One hand of the robot is a fist that glows blue from inside. Please design the back of that hand; the palm, with the thumb, is a separate half that meets it on a flat seam through the lamp's axis.

Datum: the forearm's lower end, on that seam and the hand's middle. The forearm is split and closes around the hand. It offers an opening of 10.3 mm across the seam and 12.3 along it, in a wall 1.4 thick. The lamp is a 5 mm LED that points down, the top of its flange 0.3 above the datum. The palm has two blind holes, 2.28 mm wide and 3.4 deep: one at 5.5 back and 10.7 down, one at 4.5 forward and 19.7 down.

The hand sticks out furthest when the toy falls 850 mm, and children pull on it. No screws may show in the light. 100,000 a year.

A lit hand shows everything inside it, so I leave out screws. Two pegs, 2.2 mm thick and 3 long, enter the palm's holes and are cemented. They also line up the two halves.

The material is clear blue polycarbonate, injection moulded in a polished mould: it passes the light and stands the falls. The wall is 1.4 mm around a hollow palm, thicker where the four fingers stand out.

At the top, half of a 10 x 12 mm neck passes through the forearm's opening with 0.15 mm of play all round. The oblong shape stops the fist from turning. Above the wall the neck has a flange 1.3 mm wider on every side, so once the forearm is closed a pull along the arm loads the flange and not the cement. A sideways pull that parts the two halves still comes on the cemented pegs.

The neck's inside is shaped to the LED, 5.2 mm for its body and a wider step for its flange, so it points into the hollow.

The part in FreeCAD (millimetres):

```python
"""Fist back. The origin lies 69.3 mm above the brief's datum, level with the shoulder's axis: the datum is at z = WRIST_Z.
x runs from the seam toward the thumb, so this half lies at -x; y runs forward and z up."""

import math
import FreeCAD as App
import Part
from FreeCAD import Vector

DRAFT = math.tan(math.radians(1))
CORE_DRAFT = math.tan(math.radians(0.7))
WRIST_Z = -69.3
PALM = [[(-96, -6.5, 3.5, -7, 7, 2.6), (-93, -10.3, 7, -10, 10, 3), (-88, -12.2, 9.2, -11, 11, 3.2), (-84.8, -12.4, 9.4, -11.2, 11.2, 3.2)],
        [(-83.6, -14.4, 10.6, -12, 12, 3.2), (-80.5, -14.9, 11, -12.3, 12.3, 3.2), (-75, -12.4, 11.8, -11.8, 11.8, 3),
         (WRIST_Z - 0.8, -8.2, 12, -9.8, 9.8, 2.8)]]
FINGER = [(-3, -11, 7.8, -95.8, -80, 2.3), (-1.8, -13.1, 9.7, -97.7, -79, 2.3), (0, -13.6, 10.2, -98.2, -78.5, 2.3),
          (1.8, -13.1, 9.7, -97.7, -79, 2.3), (3, -11, 7.8, -95.8, -80, 2.3)]
FINGERS = [(-8.1, 1), (-2.7, 0), (2.7, 0), (8.1, 1)]  # y, and how much shorter
THUMB = [(3, -1, 9.6, -87.5, -71.6, 2.4), (11.5, -0.5, 9.4, -87.3, -71.8, 2.4), (15.3, 0.8, 8.4, -85, -74.3, 2.2), (17.6, 3, 6.4, -81, -77.6, 2)]
FIST_NECK = (5, 6)
FIST_LAMP_Z = -69
FIST_PEGS, FIST_PEG_D = [(-5.5, -80), (4.5, -89)], 2.2


def spot(along, t, a, b):
    """The point at t along an axis, with a and b on the other two axes in the order x, y, z."""
    return Vector(*{"x": (t, a, b), "y": (a, t, b), "z": (a, b, t)}[along])


def oval(along, t, a0, a1, b0, b1, fullness):
    """A smooth closed section. It is widest on the seam, where it crosses one."""
    p = 1 - 0.134 * (2 / fullness) ** 2.4
    reach = (4 + 2 * p) / 6
    q = (48 * reach * 2 ** (-1 / fullness) - 1) / 23 - p
    quarter = [(p, q), (q, p), (0, 1)]
    unit = [(u * c - v * s, u * s + v * c) for c, s in ((1, 0), (0, 1), (-1, 0), (0, -1)) for u, v in quarter]

    def across(u, lo, hi):
        mid = 0 if lo < -2.5 and hi > 2.5 else (lo + hi) / 2
        return mid + u / reach * (hi - mid if u > 0 else mid - lo)

    poles = [spot(along, t, across(u, a0, a1), across(v, b0, b1)) for u, v in unit]
    edges = []
    for first in (0, 3, 6, 9):
        a, b, *between, c, d = [poles[(first + k) % 12] for k in range(-1, 5)]
        start, end = (a + b * 4 + between[0]) / 6, (between[-1] + c * 4 + d) / 6
        net = [start, (b * 2 + between[0]) / 3, *between, (between[-1] + c * 2) / 3, end]
        curve = Part.BSplineCurve()
        curve.buildFromPolesMultsKnots(net, [4, 1, 1, 4], [0.0, 1.0, 2.0, 3.0], False, 3)
        edges.append(curve.toShape())
    return Part.Wire(edges)


def ruled(a, b):
    """The straight-ruled face between the same quarter of two ovals."""
    net = [[p, q] for p, q in zip(a.Curve.getPoles(), b.Curve.getPoles())]
    surface = Part.BSplineSurface()
    surface.buildFromPolesMultsKnots(net, [4, 1, 1, 4], [2, 2], [0.0, 1.0, 2.0, 3.0], [0.0, 1.0], False, False, 3, 1)
    return surface.toShape()


def eased(rows, count):
    """Rows at even steps on curves that pass through the given ones without overshoot."""
    steps = [math.hypot(b[0] - a[0], max(abs(v - u) for u, v in zip(a[1:5], b[1:5]))) for a, b in zip(rows, rows[1:])]
    rates = [[(v - u) / h for u, v in zip(a, b)] for a, b, h in zip(rows, rows[1:], steps)]
    slopes = [rates[0], *([2 * p * q / (p + q) if p * q > 0 else 0 for p, q in zip(a, b)] for a, b in zip(rates, rates[1:])), rates[-1]]
    run, out = [sum(steps[:i]) for i in range(len(steps) + 1)], []
    for i in range(count):
        s = run[-1] * i / (count - 1)
        k = min(sum(r <= s for r in run), len(steps)) - 1
        t, h = (s - run[k]) / steps[k], steps[k]
        out.append(tuple((1 + 2 * t) * (1 - t) ** 2 * a + t * (1 - t) ** 2 * h * p + t * t * (3 - 2 * t) * b + t * t * (t - 1) * h * q
                         for a, b, p, q in zip(rows[k], rows[k + 1], slopes[k], slopes[k + 1])))
    return out


def as_runs(rows):
    return rows if isinstance(rows[0], list) else [rows]


def inner(rows, wall):
    """The rows of the room that a wall leaves inside a body."""
    fine = eased([row for run in as_runs(rows) for row in run], 160)
    first, last, out = fine[0][0] + wall, fine[-1][0] - wall, []
    for i in range(41):
        t = first + (last - first) * (1 - math.cos(math.pi * i / 40)) / 2
        near = [(r, math.sqrt(wall ** 2 - (r[0] - t) ** 2)) for r in fine if abs(r[0] - t) < wall]
        a0, b0 = (max(r[k] + d for r, d in near) for k in (1, 3))
        a1, b1 = (min(r[k] - d for r, d in near) for k in (2, 4))
        if min(a1 - a0, b1 - b0) > 2:
            out.append((t, a0, a1, b0, b1, near[len(near) // 2][0][5]))
    return out


def body(rows, along="z", pull="y"):
    """A smooth solid through rows; a list of lists of rows has a crease between the lists. Its ends have draft along the pull, if it has one."""
    runs = [eased(run, 12 if len(run) < 6 else 16) if len(run) > 2 else run for run in as_runs(rows)]
    if pull:
        def ridge(row, way):
            t, *spans, n = row
            k = 2 * "xyz".replace(along, "").index(pull)
            lo, hi = spans[k:k + 2]
            mid = (lo + hi) / 2 * (lo > -2.5 or hi < 2.5)
            spans = [v + by for v, by in zip(spans, (1.2, -1.2, 1.2, -1.2))]
            spans[k:k + 2] = mid - 0.5, mid + 0.5
            return [(t + way * DRAFT * (hi - lo) / 2, *spans, n)]

        runs = [ridge(runs[0][0], -1), *runs, ridge(runs[-1][-1], 1)]
    wires = [[oval(along, *row) for row in run] for run in runs]
    straight = [run for run in wires if len(run) == 2] + [[a[-1], b[0]] for a, b in zip(wires, wires[1:])]
    faces = [face for run in wires if len(run) > 2 for face in Part.makeLoft(run, False, False, False, 8).Faces]
    faces += [ruled(*edges) for a, b in straight for edges in zip(a.Edges, b.Edges)]
    skin = Part.makeCompound(faces + [Part.Face(wires[0][0]), Part.Face(wires[-1][-1])])
    skin.sewShape()
    return Part.makeSolid(skin.Shells[0])


def turned(profile, along, a=0, b=0):
    """A round body that is solid up to its axis, from (place along the axis, radius)."""
    section = [(profile[0][0], 0), *profile, (profile[-1][0], 0)]
    points = [spot(along, t, a + r * 0.6, b + r * 0.8) for t, r in section]
    face = Part.Face(Part.makePolygon(points + points[:1]))
    return face.revolve(spot(along, 0, a, b), spot(along, 1, 0, 0), 360)


def peg(d, along, a, b, start, end, draft=0):
    """A round pin or hole of size d at its start, that widens by the draft toward its end."""
    return turned([(start, d / 2), (end, d / 2 + abs(end - start) * draft)], along, a, b)


def fist_neck(play, *heights, pull=None):
    return body([[(z, -FIST_NECK[0] - play, FIST_NECK[0] + play, -FIST_NECK[1] - play, FIST_NECK[1] + play, 3.5) for z in heights]], pull=pull)


def lamp_seat(flange):
    """The room for a 5 mm LED that points down from its flange, with its leads above."""
    return turned([(flange + 4, 2), (flange + 0.1, 2), (flange + 0.1, 3), (flange - 1.1, 3), (flange - 1.1, 2.6), (flange - 6, 2.6)], "z")


def fist_skin():
    skin = body(PALM, pull="x")
    for y, short in FINGERS:
        skin = skin.fuse(body([(y + t, x0 + short / 2, x1 - short / 2, z0 + short, z1, n) for t, x0, x1, z0, z1, n in FINGER], "y", "x"))
    skin = skin.fuse(body(THUMB, "x", pull=None))
    skin = skin.fuse(fist_neck(0, WRIST_Z - 2, WRIST_Z + 2.4))
    return skin.fuse(fist_neck(1.3, WRIST_Z + 1.85, WRIST_Z + 3.1, pull="x"))


def fist_room():
    room = body(inner(PALM, 1.4), pull="x")
    room = room.fuse(body(inner(THUMB, 1.4), "x", pull=None))
    return room.fuse(lamp_seat(FIST_LAMP_Z))


def fist_outer():
    outer = fist_skin().cut(Part.makeBox(300, 600, 600, Vector(0, -300, -300)))
    r = FIST_PEG_D / 2
    for y, z in FIST_PEGS:
        outer = outer.fuse(turned([(-0.5, r), (2.7, r), (3, r - 0.3)], "x", y, z))
    return outer


def fist_hollow():
    """The back of the hand has two pegs, which are cemented into the tubes of the palm."""
    hollow = fist_room()
    for y, z in FIST_PEGS:
        hollow = hollow.cut(peg(3, "x", y, z, 4, -20, CORE_DRAFT))
    return hollow


outer = fist_outer()
hollow = fist_hollow()

result = outer.cut(hollow)
Part.show(result)
```
